In a robot joint's motor, one ball bearing must locate the shaft against 120 N of thrust in either direction. Its outer ring, 37 mm in diameter, sits in an aluminium plate and stands 0.1 mm proud of a recess 50 mm across and 1.9 mm deep. The open side has to be closed so that the ring cannot move. The bearing's inner ring is 29 mm across, and a 28 mm shaft passes through at up to 3,030 rpm; neither may be touched. The plate can take M2.5 threads at 21 mm radius. Motor windings begin 26 mm from the axis, just below the recess. The joint makers need 9,000 pieces a year.

This is a flat ring with three holes, so at 9,000 a year I stamp it from 1.5 mm DC01 and zinc-plate it.

The 34 mm bore laps the bearing's outer ring by 1.5 mm all round and stays 2.5 mm clear of the inner one. The 49.5 mm outside drops into the recess with 0.25 mm to spare at the edge.

Three 2.9 mm holes at 21 mm radius, 120° apart, take M2.5 screws. The bearing has to stand proud, so that the screws load its ring before the retainer can touch the plate. At its full width of 7 mm it stands 0.1 mm proud of a 1.9 mm recess, but a bearing of normal class may be 0.12 mm narrower, and would have 0.02 mm of play there. So I ask the plate's designer to cut the recess 0.1 mm deeper, to 2.0 mm, before any retainers are fitted, and to hold the bearing's seat to 6.8 ± 0.05 mm deep. The narrowest ring, 6.88 mm, then still stands 0.03 mm proud and the widest 0.25 mm at most, so there is no end play, and the same flat retainer suits them all. The thrust adds only 120 / 3 = 40 N to each screw.

At 1.5 mm the ring stays within the recess, and the screw heads stand inside the circle of the windings.

The part in CadQuery (millimetres):

```python
"""Large bearing retainer. Clamps the rear bearing's outer ring to the end plate, so that it takes the wave generator's thrust both ways."""

import cadquery as cq

CLEARANCE = {2: 2.4, 2.5: 2.9, 3: 3.4, 4: 4.5, 5: 5.5, 6: 6.6, 8: 9}


class Large:
    bearing_r = 18.5


HUB_RIM = 5
RING_LAP = 1.5
RETAINER_T = 1.5
RETAINER_RIM = 6.25
RETAINER_SCREW = 2.5
RETAINER_AT = (60, 180, 300)

j = Large

retainer = (
    cq.Workplane("XY")
    .circle(j.bearing_r + RETAINER_RIM)
    .circle(j.bearing_r - RING_LAP)
    .extrude(RETAINER_T)
    .faces(">Z")
    .workplane(origin=(0, 0, RETAINER_T))
    .polarArray(j.bearing_r + HUB_RIM / 2, RETAINER_AT[0], 360, len(RETAINER_AT))
    .hole(CLEARANCE[RETAINER_SCREW])
)

result = retainer
```
